The petrol tank of a slope mower lies lengthwise above one track. This part is its body; separate discs close both ends. Datum: the tank's axis, and x along it from mid-length.

- Hold at least 9.5 litres.
- Mounting brackets begin at x ±266 mm; end discs, 2.7 mm thick, must fit inside that.
- A guide post's spring seat moves up and down beside the tank, 92 mm from the axis.
- Filler neck: upright tube, 52 mm in diameter, through the top at x 12.
- Pick-up pipe: 8 mm, enters the top at x -100, leaning 32 degrees lengthwise.
- Neck, pipe and discs are welded in, fuel-tight.
- Vented, so there is no pressure; 8 kg of fuel shakes on rough ground.
- 200 a year; no press or moulding tools.

Without tools, a fuel-tight body is best a rolled cylinder: one seam, and no corners for sloshing fuel to crack. I take DC01 sheet, 1.52 mm, which rolls evenly and welds well.

The spring seat limits the radius. At 170 mm diameter 7 mm remain beside it. A length of 500 mm, 505 mm with the discs, fits between the brackets and gives π/4 × 1.67² × 5.0 = 10.95 litres.

The openings are laser cut in the flat blank. Rolling would spoil a plain round hole for an upright neck, so it is cut to a shape that becomes nearly a circle seen from above: at the wall's inner edge 52.2 mm along and across the tank, and 52.9 mm on the diagonals. The neck then has a gap of 0.1 mm at four points and up to 0.4 mm between them, which the weld fills. The leaning pipe gets an 11 × 8.3 mm slot, long in the direction it leans.

The seam is welded underneath, far from both openings.

The model, in build123d:

```python
"""Tank shell."""

from math import cos, radians, sin, sqrt
from build123d import *

T_COVER = 1.52
TANK_D = 170
TANK_L = 500
T_TANK = T_COVER
NECK_X = 12
NECK_D = 52
PICKUP_X = -100
PICKUP_D = 8
UP = (0, 0, 1)
ADD = Mode.ADD
CUT = Mode.SUBTRACT


def level(z):
    return Plane.XY.offset(z)


def facing(x, y, z, way=UP):
    return Plane((x, y, z), x_dir=(0, 1, 0) if way[0] else (1, 0, 0), z_dir=way)


def circle_of(count, d, first=0):
    return [(d / 2 * cos(radians(first + 360 * k / count)), d / 2 * sin(radians(first + 360 * k / count))) for k in range(count)]


def slots(spots, length, d, plane, reach=20, angle=0):
    with BuildSketch(plane) as sketch:
        with Locations(*spots):
            SlotOverall(length, d, rotation=angle)
    extrude(sketch.sketch, reach, both=True, mode=CUT)


def spun(corners, plane=Plane.XY, mode=ADD):
    """Revolves corners (diameter, z), or (diameter, z, chamfer), about the plane's normal."""
    with BuildSketch(Plane(plane.origin, plane.x_dir, -plane.y_dir)) as half:
        Polygon(*[(c[0] / 2, c[1]) for c in corners], align=None)
        for d, z, size in (c for c in corners if len(c) == 3):
            chamfer(half.vertices().sort_by_distance((d / 2, z, 0))[0], size)
    revolve(half.sketch, Axis(plane.origin, plane.z_dir), mode=mode)


NECK_HOLE, PICKUP_HOLE = NECK_D / 2 + 0.1, (11, PICKUP_D + 0.3)
NECK_FLARE = NECK_HOLE / sqrt((TANK_D / 2 - T_TANK) ** 2 - NECK_HOLE ** 2)  # the hole is cut before rolling, so its sides point to the axis

with BuildPart() as piece:
    spun([(TANK_D - 2 * T_TANK, -TANK_L / 2), (TANK_D, -TANK_L / 2), (TANK_D, TANK_L / 2), (TANK_D - 2 * T_TANK, TANK_L / 2)], Plane.YZ)
    for z in (TANK_D / 2 - 10, TANK_D / 2 + 2):
        with BuildSketch(facing(NECK_X, 0, z)):
            add(Face(Wire([Edge.make_spline([(NECK_HOLE * u, NECK_FLARE * z * v) for u, v in circle_of(24, 2)], periodic=True)])))
    loft(ruled=True, mode=CUT)
    slots([(PICKUP_X, 0)], *PICKUP_HOLE, level(TANK_D / 2))

result = piece.part
```
